Design the hinge pin on which one wing of a swimming and flying robot beats, and which also spaces the two plates of its gearbox. From the front face of the rear plate (3 mm thick, 4.5 mm hole, removable for service), the front plate begins 28 mm ahead and is 2.5 mm thick with a 6 mm hole; between them a printed block with 5.95 mm eyes is pushed on from the rear, up to 26.9 mm, and directly ahead of the front plate turns a rocker on two 6 mm polymer bushes, 15.9 mm over their flanges. The rocker swings through 60 degrees up to 11 times a second, wet with fresh or sea water, and loads the pin with 127 N up to 9.6 mm ahead of the front plate; twenty pins are needed a year.

Polymer bushes running in water want a hard, smooth, rust-resistant journal, so the pin is turned from 420 stainless, hardened to 50 HRC and ground. It is rinsed after sea water.

It is 51.2 mm long. At the front plate it measures 6.02 mm, a 0.02 mm press, and a 7.5 x 1 mm collar stops it against the plate's rear face. The journal ahead is 5.96 mm for running clearance. A circlip groove starts 16 mm ahead of the plate, which leaves the rocker 0.1 mm of end play.

Behind the collar, 27 mm at 6 mm diameter takes the printed block and sets the plate spacing. A 4.48 mm spigot centres the rear plate. It is 2.8 mm long, shorter than the plate is thick, so an M3 screw in the pin's end clamps the plate and not the spigot.

A 4.2 mm bore from the front saves weight. The load bends the pin with 127 x 9.6 = 1,220 N mm, or 78 MPa on the hollow section.

The part in build123d (millimetres):

```python
"""Shoulder pin, with its rear end at z = 0 and Z forward; the rear plate's front face is at z = 2.8.

The X values below run forward from the middle of the rocker.
"""

from build123d import *

SLIP_FIT = 0.02
END_FLOAT = 0.1  # the spigot ends twice this short of the rear plate's back
SHOULDER_BUSH = (6, 7, 4.5, 11, 0.5)
PIN_PRESS = 0.02
PIN_RUN = 0.04
FRONT_PLATE_T, REAR_PLATE_T = 2.5, 3
FRONT_PLATE_X, BAY = -10.5, 28
SPACER_THREAD = 7
SHOULDER_BORE, SHOULDER_SPIGOT_D, SHOULDER_COLLAR, SHOULDER_END = 4.2, 4.5, (7.5, 1), 1.2  # the pins are the cage's upper spacers too
LEAD_IN = 0.2
CIRCLIP = (5.7, 7.8, 0.7)  # DIN 471: groove diameter, outside diameter, thickness
BELOW, ABOVE = (Align.CENTER, Align.CENTER, Align.MAX), (Align.CENTER, Align.CENTER, Align.MIN)
BAY_X = FRONT_PLATE_X - BAY
REAR_PLATE_X = BAY_X - REAR_PLATE_T
NOSE_BAY = FRONT_PLATE_X + FRONT_PLATE_T  # the rockers swing between this and its mirror image
SHOULDER_D = SHOULDER_BUSH[0]
SHOULDER_PIN_X = REAR_PLATE_X + 2 * END_FLOAT
SHOULDER_PIN = [(SHOULDER_SPIGOT_D - SLIP_FIT, BAY_X - SHOULDER_PIN_X), (SHOULDER_D, BAY - SHOULDER_COLLAR[1]), SHOULDER_COLLAR, (SHOULDER_D + PIN_PRESS, FRONT_PLATE_T),
                (SHOULDER_D - PIN_RUN, CIRCLIP[2] + SHOULDER_END - 2 * NOSE_BAY)]
SHOULDER_PIN_L = sum(length for _, length in SHOULDER_PIN)


def turned(steps, edge=LEAD_IN):
    """A stepped shaft up from z = 0, with a lead-in at both ends."""
    with BuildPart() as shaft:
        height = 0
        for diameter, length in steps:
            with Locations((0, 0, height)):
                Cylinder(diameter / 2, length, align=ABOVE)
            height += length
        ends = shaft.edges().filter_by(GeomType.CIRCLE).group_by(Axis.Z)
        chamfer(ends[0] + ends[-1], edge)
    return shaft.part


def ring(outside, bore, length, edge=0.0):
    with BuildPart() as part:
        with BuildSketch():
            Circle(outside / 2)
            Circle(bore / 2, mode=Mode.SUBTRACT)
        extrude(amount=length)
        if edge:
            chamfer(part.edges().filter_by(GeomType.CIRCLE).group_by(SortBy.RADIUS)[-1], edge)
    return part.part


def grooved(pin, diameter, clip, heights):
    """Grooves for clips, each from its height upward."""
    with BuildPart() as part:
        add(pin)
        with Locations(*[(0, 0, z) for z in heights]):
            add(ring(diameter + 1, clip[0], clip[2] + 0.05), mode=Mode.SUBTRACT)
    return part.part


with BuildPart() as pin:
    add(grooved(turned(SHOULDER_PIN), SHOULDER_D, CIRCLIP, [-NOSE_BAY - SHOULDER_PIN_X]))
    with Locations((0, 0, SHOULDER_PIN_L)):
        Cylinder(SHOULDER_BORE / 2, SHOULDER_PIN_L - SPACER_THREAD, align=BELOW, mode=Mode.SUBTRACT)
    Cylinder(1.5, SPACER_THREAD, align=ABOVE, mode=Mode.SUBTRACT)  # M3

result = pin.part
```
